A robot's laser scanner looks out through a slot round the front of its sheet-steel shell. This part closes the slot at the top and ties the shell's front band to the wall behind the scanner.

Origin on the shell's vertical axis, y to the rear, z = 0 at the wall's top edge:

- Front band and sides, to be welded to: inside radius 270.8, flats at x = ±248.8.
- Wall below, to be welded to: 1.2 mm steel, front face at y = -190 for 47 mm each side of the middle, then running back at 45 degrees to the sides. The slot ends there at y = 13.
- Scanner: top at z = -8.
- The finished shell is lowered over the chassis. It must clear posts of 20 mm at x = ±64, y = -144, which reach up to z = 67.

Indoor use, painted after welding. 200 a year.

Everything that meets this part is flat at z = 0, so it is a flat crescent of 1.2 mm DC01, the gauge of the sheets it is welded to. It is laser-cut and needs no bend; its underside stays 8 mm above the scanner.

The outer edge follows the shell's inside with 0.1 mm of gap for welding. The inner edge follows the wall and reaches 5 mm behind it, which gives the weld a ledge to lie on.

A full disc would be simpler to draw, but the shell could not then pass over the posts. The 5 mm lap leaves 4.3 mm to them. At the sides the crescent runs about 7 mm past the end of the slot, so the corner is closed.

The part in CadQuery (millimetres):

```python
"""Slot roof."""

from math import radians, tan
import cadquery as cq

SKIN = 1.2
FIT_UP = 0.1  # gap at a seam before welding
BASE_R = 272
BASE_W = 250  # centre to side flat
SLOT_NOSE_Y = -190
SLOT_NOSE_W = 47
SLOT_LAP = 5  # the roof reaches this far behind the slot wall


def plate_outline(radius, half_width, inset):
    """A disc with two side flats."""
    return (
        cq.Sketch()
        .circle(radius - inset)
        .rect(2 * (half_width - inset), 3 * radius, mode="i")
        .vertices()
        .fillet(3)
        .reset()
    )


def slot_outline():
    """The roof of the lidar slot, inside the shell."""
    lap = SKIN + SLOT_LAP
    nose, knee, far = SLOT_NOSE_Y + lap, SLOT_NOSE_W - lap * tan(radians(22.5)), BASE_R
    return plate_outline(BASE_R, BASE_W, SKIN + FIT_UP).polygon(
        [
            (-knee, nose),
            (knee, nose),
            (knee + far, nose + far),
            (far, 2 * far),
            (-far, 2 * far),
            (-knee - far, nose + far),
            (-knee, nose),
        ],
        mode="s",
    )


result = cq.Workplane("XY").placeSketch(slot_outline()).extrude(SKIN)
```
